This ring carries a clear conical tank in a welded stand. Heights are above the floor.

- The tank's cone has a radius of 37 mm at height 54 and 85 mm at height 132, straight between.
- The ring's centre line lies at height 124.
- Four 6 mm stainless struts come up from outside, leaning inwards by 34°, and are welded to the ring. They stand 45° and 135° to either side of the front.
- The full tank weighs 350 N and only rests in the ring.
- The brewer watches the yeast through the cone: keep at least 70° clear at the front.
- Wet with beer and cleaner, -2 to 50 °C.
- 10,000 a year.

The cone's radius at height 124 is 80.1 mm. An 8 mm rod touching it there needs a centre line of 84.8 mm radius.

The ring is open by 80°. Each end then runs 5°, or 7 mm, past the axis of its front strut, which leaves rod on both sides of the weld.

The cone spreads the ring with 350 / 0.616 = 568 N if nothing rubs, and the leaning struts push back with 4 x 59 N. The rest bends the open ring by about 10 N·m at the back. In 8 mm rod that is 200 MPa, near the yield of soft 304; in 6 mm rod it would be 480 MPa. Friction on the cone eases it, but a load test must confirm it.

The ring is rolled from 304 stainless rod, with its ends chamfered 0.5 mm, then welded and polished with the stand.

The part in CadQuery (millimetres):

```python
"""Cone ring. z = 0 is its centre line, 124 mm above the floor; the front is at -y."""

from math import cos, hypot, radians, sin, tan
import cadquery as cq

CONE_ROD = 8
ROD_CHAMFER = 0.5
CONE_RING_Z, CONE_RING_GAP = 124, 80  # the gap is an angle, at the front
TIP_R = 37
TIP_Z = 54
KNEE_Z, CONE_ANGLE = 132, 36
BODY_R, BOWL_Z = 184, 328
BOWL_END = (BODY_R * cos(radians(CONE_ANGLE)), BOWL_Z - BODY_R * sin(radians(CONE_ANGLE)))
KNEE_R = BOWL_END[0] - (BOWL_END[1] - KNEE_Z) * tan(radians(CONE_ANGLE))
TIP_SLOPE = (KNEE_R - TIP_R) / (KNEE_Z - TIP_Z)
CONE_RING_R = TIP_R + (CONE_RING_Z - TIP_Z) * TIP_SLOPE + CONE_ROD / 2 * hypot(1, TIP_SLOPE)
radius = CONE_RING_R
wire = CONE_ROD
gap = CONE_RING_GAP

ring = (
    cq.Workplane("XZ")
    .moveTo(radius, 0)
    .circle(wire / 2)
    .revolve(360 - gap, (0, 0, 0), (0, 1, 0))
    .faces("%PLANE")
    .edges()
    .chamfer(ROD_CHAMFER)
    .rotate((0, 0, 0), (0, 0, 1), gap / 2 - 90)
)

result = ring
```
